Please design the lower deck of a small four-wheel teaching car, at most 270 mm long. It carries the drives and ties the posts of an upper deck.

Measure from its centre, x along the car. Axles are at x = ±40. The tyres' inner faces are 50.8 mm from the centreline, and at deck level the tyres reach 30.3 mm either side of their axles.

M3 screws pass through at these places:
- posts: (±84.5, ±54.5) and (0, ±57)
- drive mounts: (±56, ±26.2) and (±64, ±26.2); these set the wheels' direction
- driver board: (±18.5, ±18.5)
- line sensors: x = -98, y = -10.5, 0 and 10.5

Three plugs, 7.5 x 2.4 mm, pass down at x = -56 on the centreline. The car weighs up to 1 kg and may be lifted by its ends. Indoor use; 10,000 a year.

The deck is a flat plate with many holes and no height, so I cut it by laser from 4 mm acrylic. Hole positions then need no tooling.

The ends are arcs of 76.5 mm radius about the axle positions, 233 mm over all. Between x = ±77 the sides draw in to 96 mm wide, which leaves 2.8 mm to the tyres. The posts at (0, ±57) stand between the wheels, so an 8 mm tab runs out to y = 61.5 on each side. It clears the tyres by 5.7 mm and leaves 2.3 mm of acrylic beside the hole.

Lifted by its ends, the car bends the deck with 9.81 x 233 / 8 = 286 N mm. Even across an 18 mm cable hole and the two mount holes in line with it, that gives only 1.5 MPa.

Most holes are 3.4 mm. The drive mounts get 3.2 mm: with screws 8 mm apart, a mount can then twist by 1.4 degrees rather than 2.9. An 18 mm hole at x = -56 passes the plugs, and a second one lies at x = 56.

The part in CadQuery (millimetres):

```python
"""Lower deck."""

import cadquery as cq

SIDES = (-1, 1)
axle_x = 40
deck_t = 4
nose_r, waist_y, arch_x = 76.5, 48, 77
tab_w = 8
lower_tab_y = 61.5
post_x, post_y, tab_post_y = 84.5, 54.5, 57  # the tabs' posts take screws like the others
post_spots = [(x, side * y) for x, y in ((-post_x, post_y), (0, tab_post_y), (post_x, post_y)) for side in SIDES]
cable_hole_x, cable_hole_d = 56, 18
deck_hole = 3.4
m3_hole = 3.2
gear_y = 38.5
case_half = 9.3
bolt_x = 20
block_t = 6
block_screw_gap = 8
block_x, block_y = axle_x + bolt_x, gear_y - case_half - block_t / 2
driver_hole_gap = 37
driver_holes = [(sx * driver_hole_gap / 2, sy * driver_hole_gap / 2) for sx in SIDES for sy in SIDES]
line_x = -98
line_pitch = 10.5


def row(poles, step):
    return [(k - (poles - 1) / 2) * step for k in range(poles)]


def deck_plate(tab_y):
    arches = (
        cq.Workplane("XY")
        .pushPoints([(0, side * (waist_y + nose_r / 2)) for side in SIDES])
        .rect(2 * arch_x, nose_r)
        .extrude(deck_t)
    )
    tabs = cq.Workplane("XY").rect(tab_w, 2 * tab_y).extrude(deck_t).edges("|Z").fillet(2.5)
    return (
        cq.Workplane("XY")
        .slot2D(2 * axle_x + 2 * nose_r, 2 * nose_r)
        .extrude(deck_t)
        .cut(arches)
        .union(tabs)
        .edges("|Z")
        .filter(lambda e: abs(abs(e.Center().y) - waist_y) < 0.01)
        .fillet(2)
        .edges("|Z")
        .filter(lambda e: abs(abs(e.Center().x) - arch_x) < 0.01 and abs(e.Center().y) > post_y)
        .fillet(1.2)
    )


block_screws = [
    (end * block_x + s * block_screw_gap / 2, side * block_y) for end in SIDES for side in SIDES for s in SIDES
]
line_screws = [(line_x, y) for y in row(3, line_pitch)]

deck = (
    deck_plate(lower_tab_y)
    .faces(">Z")
    .workplane(origin=(0, 0, deck_t))
    .pushPoints(post_spots + driver_holes + line_screws)
    .hole(deck_hole)
    .pushPoints([(side * cable_hole_x, 0) for side in SIDES])
    .hole(cable_hole_d)
    .pushPoints(block_screws)  # close holes keep the wheels in line
    .hole(m3_hole)
)

result = deck
```
